This part closes the top of a lift column and holds what sits there. Positions are x, y from the robot's turning axis. It lies on the column's end, which has M4 threads at (104.5, ±11) and (132, ±38). An idler pulley, 28 mm across its flanges and 18 mm wide, is centred at (108, -32.5) and rises through it; its axle hangs on two M3 screws 12.4 mm either side along y, with up to 400 N of belt pull. A buffer with an M4 stud below (86, -32.5) pushes up with 700 N when the lift overruns. Above, a cap needs M3 threads at (84, -18), (84, 34) and (146, 0), and a light board at (88, 68) and (124, 68), with its lead from below at (106, 68). Room: x from 75, y from -55 to 85, within 162 mm of the axis. We need 150 a year, for indoor use.

Everything here hangs from or stands on one level, so a flat plate will do, with no bends. I cut it by laser from 4.76 mm stainless sheet. That is thick enough to tap the M3 and M4 threads straight into it, and it needs no coating afterwards.

The idler comes up through a 31 x 19.4 mm opening, which leaves 0.7 mm beside its flanges. A second opening, 20 x 12 mm, passes the light board's lead.

The buffer sets the strength. Between the idler's opening and the front edge a neck 16 mm wide remains. There 700 N x 9.7 mm = 6.8 N m gives about 110 MPa, roughly half of the steel's yield. The axle's screws pass through 3.2 mm holes, so turning them from above draws the idler up and tightens the belt.

The model, in build123d:

```python
"""Top plate."""

from build123d import *

PITCH = {2: 0.4, 2.5: 0.45, 3: 0.5, 4: 0.7, 5: 0.8, 6: 1, 8: 1}  # M8 is the fine thread
CLEAR = {2: 2.4, 2.5: 2.9, 3: 3.4, 4: 4.5, 5: 5.5, 6: 6.6}  # ISO 273 medium
THICK = 4.76


def grid(xs, ys):
    return [(x, y) for x in xs for y in ys]


def both(*points):
    """Points and their mirror images across the middle plane."""
    return [(x, side * y) for x, y in points for side in (1, -1)]


CAP_SCREWS = [(84, -18), (84, 34), (146, 0)]
BOX_HALF = 17
LANE_HALF = 48
SPINE_BOLTS = both((104.5, 11), (132, 38), (158.5, 10.5))
TOP_SCREWS = SPINE_BOLTS[:4]
LIFT_X = 108
LIFT_Y = -(BOX_HALF + LANE_HALF) / 2
AXLE_SCREWS = grid([LIFT_X], (LIFT_Y + 12.4, LIFT_Y - 12.4))
BUFFER_AT = (86, LIFT_Y)
LIGHT_BOARD_AT = (106, 68)
LIGHT_BOARD_HOLES = grid((-18, 18), [0])
DOWN = (Align.CENTER, Align.CENTER, Align.MAX)
CUT = Mode.SUBTRACT


def spots(axis, level, points):
    """Places on the face that looks along axis at that level; the points give the other two coordinates."""
    k = "XYZ".index(axis[1])
    way = [int(axis[0] + "1") * (i == k) for i in range(3)]
    return [Plane(origin=(*p[:k], level, *p[k:]), z_dir=way).location for p in points]


def moved(points, by):
    return [(x + by[0], y + by[1]) for x, y in points]


def holes(places, d, depth):
    with Locations(*places):
        Cylinder(d / 2, depth, align=DOWN, mode=CUT)


def tapped(places, d, depth, blind=False):
    holes(places, d, depth)
    if blind:
        holes(places, round(d - PITCH[d], 2), depth + 3 * PITCH[d])


with BuildPart() as part:
    with BuildSketch():
        Polygon((76.5, -52), (140, -52), (156, -17), (156, 17), (132, 82), (80, 82), (76.5, 52), align=None)
        fillet(vertices(), 3)
        with Locations((LIFT_X, LIFT_Y)):
            RectangleRounded(31, 19.4, 2, mode=CUT)
        with Locations(LIGHT_BOARD_AT):
            RectangleRounded(20, 12, 2, mode=CUT)
    extrude(amount=THICK)
    holes(spots("+Z", THICK, TOP_SCREWS), CLEAR[4], THICK)
    holes(spots("+Z", THICK, AXLE_SCREWS), 3.2, THICK)
    tapped(spots("+Z", THICK, CAP_SCREWS + moved(LIGHT_BOARD_HOLES, LIGHT_BOARD_AT)), 3, THICK)
    tapped(spots("+Z", THICK, [BUFFER_AT]), 4, THICK)

result = part.part
```
